A restaurant robot's head closes from front and rear; this is the rear half. Datum: x from the middle, y rearward from the pillars' middle, z along the pillars from their foot.
- The pillars' covers end at z = 764, spanning x = 216 to 250 each side, rear edge y = 52. Keep the space between them open below z = 796.
- Inside the head's legs the pillars' cores run on to z = 800, at x = 220 to 240 and y = -30 to 30 each side. The crossbar on them reaches x = 246 with its screw heads, and y = 34.
- The front half meets it along a seam through (y 0, z 765), (30, 860) and (73, 944).
- Fixing points: M4 threads in a face at y = 34, x = ±152, z = 824; front-half bosses for 3.5 mm screws, ending at y = 38, x = ±152, z = 890.
- A stop button with a 16 mm neck clamps a 2 mm panel at y = 87, z = 877, facing rearward and 24 degrees down.
- A round window, 30 x 1.5 mm, lies half in each shell: centre y = 73, underside z = 944.5.
- Hands push it with up to 150 N; it is wiped daily. 3,000 a year.

Two legs, an arch and a domed back in one visible piece call for a moulding, so this is white ABS with a 3 mm wall. The mould opens rearward, and the top falls away from the seam to give it draft.

All four screws go in from behind. Each sits at the bottom of an 8 mm well in a 12 mm tube, on a 2.5 mm floor. The lower tubes end at y = 34 on the threaded face, the upper ones at y = 38 on the front half's bosses, so tightening doesn't bend the shell.

At the stop button the wall is flattened inside and out over 23 mm, which leaves the 2 mm panel. The flats' sides flare by 50 degrees, so they release although the seat is tilted. The 16.5 mm hole is drilled afterwards: its axis lies 24 degrees off the opening direction, and moulding it would need a slide.

A stepped half hole on top carries the window on a 3 mm ledge.

CAD program (CadQuery, mm):

```python
"""Rear head shell."""

import math
import cadquery as cq

SIDES = (1, -1)  # the robot's left is +x, its front -y
WALL = 3  # moulded shells
DRAFT = 1
COVE = WALL / 2  # inside corners between their walls
WELL_FLOOR = 2.5
PILLAR_IN = 216
PILLAR_L = 765
ARCH_Z, ARCH_R = 796, 24
ARCH_ROWS = [(-8, -0.1), (38, 0.8), (48, 4), (70, 16)]  # distance from the middle, and how much the arch opens there
HEAD_ROWS = [  # height, half width, width of the rounded side, front y, rear y, crown of the back, y of the seam
    (PILLAR_L, 250, 22, -52, 52, 2, 0), (785, 250, 22, -52, 52, 2, 0), (803, 250, 23, -51, 53, 3, 1), (820, 249.5, 25, -43.5, 57, 5, 7),
    (840, 249, 28, -29, 63, 8, 18), (860, 247, 31, -14.5, 70, 10, 30), (880, 242, 34, 0, 77, 12, 42), (898, 232, 37, 13, 83, 14, 53),
    (913, 214, 40, 24, 88.5, 13.5, 62), (925, 188, 42, 32.5, 93, 11, 68), (934, 157, 44, 39, 96, 7.5, 71.5), (940, 124, 46, 44, 97, 4.5, 72.6),
    (944, 90, 47, 49, 96, 2, 73), (946, 56, 48, 54, 93, 0.2, 73)]
BAR_Y = (-16, 34)
HEAD_LOW = (152, 824)
HEAD_HIGH = (152, 890)
HEAD_MEET = 38
BACK = cq.Location((0, 87, 877), (1, 0, 0), -114)  # the stop button's seat; z points out
STOP_HOLE, STOP_PANEL = 16.5, 2
EYE_Y = 73
EYE_Z = 944.5
EYE_D = 30


def tan(degrees):
    return math.tan(math.radians(degrees))


def taper(at, way, d, length, draft=0.5):
    """A round boss or core pin that starts with diameter d and grows by its draft."""
    return cq.Solid.makeCone(d / 2, d / 2 + length * tan(draft), length, cq.Vector(at), cq.Vector(way))


def faired(rows):
    """Twice as many rows, on a smooth curve that they guide."""
    fine = [rows[0]]
    for a, b, c in zip(rows, rows[1:], rows[2:]):
        fine += [[(p + q) / 2 for p, q in zip(a, b)], [(p + 6 * q + r) / 8 for p, q, r in zip(a, b, c)]]
    return fine + [[p + (q - p) * f for p, q in zip(*rows[-2:])] for f in (0.5, 0.75, 0.9, 1)]


def inward(profile, wall):
    """A rising profile of (distance out, height), moved into the material by wall."""
    moved = []
    for k, (out, z) in enumerate(profile):
        (out0, z0), (out1, z1) = profile[max(k - 1, 0)], profile[min(k + 1, len(profile) - 1)]
        run = math.hypot(out1 - out0, z1 - z0)
        moved.append((out - wall * (z1 - z0) / run, z + wall * (out1 - out0) / run))
    return moved


def quarter(flank, tip, way=1):
    """A rounded side of the head's section, from the seam to the back; it leaves both with draft."""
    poles = [(1, 0), (0.97, 0.75), (0.97, 0.97), (0.75, 0.994), (0, 1)]
    return cq.Edge.makeBezier([cq.Vector(tip[0] + (flank[0] - tip[0]) * u, flank[1] + (tip[1] - flank[1]) * v, 0)
                               for u, v in poles[::way]])


def head_half(wall=0):
    """The rear half of the head's skin; with a wall, the room in it, which runs past the rim and the legs' ends."""
    rows = faired(HEAD_ROWS)
    profile = inward([(r[1], r[0]) for r in rows], wall)
    sections = []
    for k, ((half, z), (height, skin_half, side, _, rear, crown, seam)) in enumerate(zip(profile, rows)):
        below, above = rows[max(k - 1, 0)], rows[min(k + 1, len(rows) - 1)]
        slope = max((above[4] + above[5] - below[4] - below[5]) / (above[0] - below[0]), -1)
        y = rear + slope * (z - height) - wall * math.hypot(1, slope)
        x, mid, z = skin_half - side, seam - wall, z - wall * (k == 0)
        # the top falls away from the seam
        fall = cq.Location((0, seam, z), (1, 0, 0), -1.5 * DRAFT * k / len(rows)) * cq.Location((0, -seam, 0))
        section = cq.Wire.assembleEdges([
            quarter((half, mid), (x, y)),
            cq.Edge.makeBezier([cq.Vector(x, y, 0), cq.Vector(0, y + 2 * crown, 0), cq.Vector(-x, y, 0)]),
            quarter((-half, mid), (-x, y), way=-1),
            cq.Edge.makeLine(cq.Vector(-half, mid, 0), cq.Vector(half, mid, 0))])
        sections.append(section.moved(fall))
    half = cq.Solid.makeLoft(sections).cut(arch(wall))
    if not wall:
        return half
    broad = max(half.Faces(), key=lambda f: f.normalAt().y * f.Area())
    return half.fillet(COVE, [e for e in broad.Edges() if PILLAR_L < e.positionAt(0.5).z < ARCH_Z + ARCH_R])  # along the arch


def arch(wall=0):
    """The opening under one half of the head."""
    sections = []
    for y, more in ARCH_ROWS:
        half, top, r = PILLAR_IN + wall + more, ARCH_Z + wall + more, ARCH_R + wall + more
        sections.append(
            cq.Workplane("XZ", origin=(0, y, 0))
            .moveTo(half, PILLAR_L - 20)
            .lineTo(half, top - r)
            .tangentArcPoint((-r, r))
            .lineTo(r - half, top)
            .tangentArcPoint((-r, -r))
            .lineTo(-half, PILLAR_L - 20)
            .close()
            .val()
        )
    return cq.Solid.makeLoft(sections, True)


def head_wells():
    """The floors of the rear shell's four screw wells."""
    return [(s * x, y, z) for (x, z), y in ((HEAD_LOW, BAR_Y[1]), (HEAD_HIGH, HEAD_MEET)) for s in SIDES]


def rear_head_moulding():
    skin = head_half()
    outer_wall = skin.cut(head_half(WALL / 2))
    shell = cq.Workplane(obj=skin).cut(head_half(WALL))
    for x, y, z in head_wells():
        tube = cq.Workplane(obj=taper((x, y, z), (0, 1, 0), 12, 70)).cut(outer_wall).solids("<Y")
        shell = (
            shell.union(tube.val())
            .cut(taper((x, y + WELL_FLOOR, z), (0, 1, 0), 8, 70))
            .cut(taper((x, y - 1, z), (0, 1, 0), 4.3, 5))
        )
    shell = (
        shell.cut(taper((0, 0, 0), (0, 0, 1), 23, 4, 50).moved(BACK))
        .cut(taper((0, 0, -STOP_PANEL), (0, 0, -1), 23, 4, 50).moved(BACK))
    )
    # the stepped hole for the label camera's window, half in each shell
    for r, z in ((EYE_D / 2 + 0.2, EYE_Z), (EYE_D / 2 - 3, EYE_Z - 8)):
        shell = shell.cut(cq.Workplane("XY", origin=(0, EYE_Y, z)).circle(r).extrude(20))
    return shell


stop_hole = cq.Workplane(cq.Plane(BACK)).circle(STOP_HOLE / 2).extrude(5, both=True)

result = rear_head_moulding().cut(stop_hole)
```
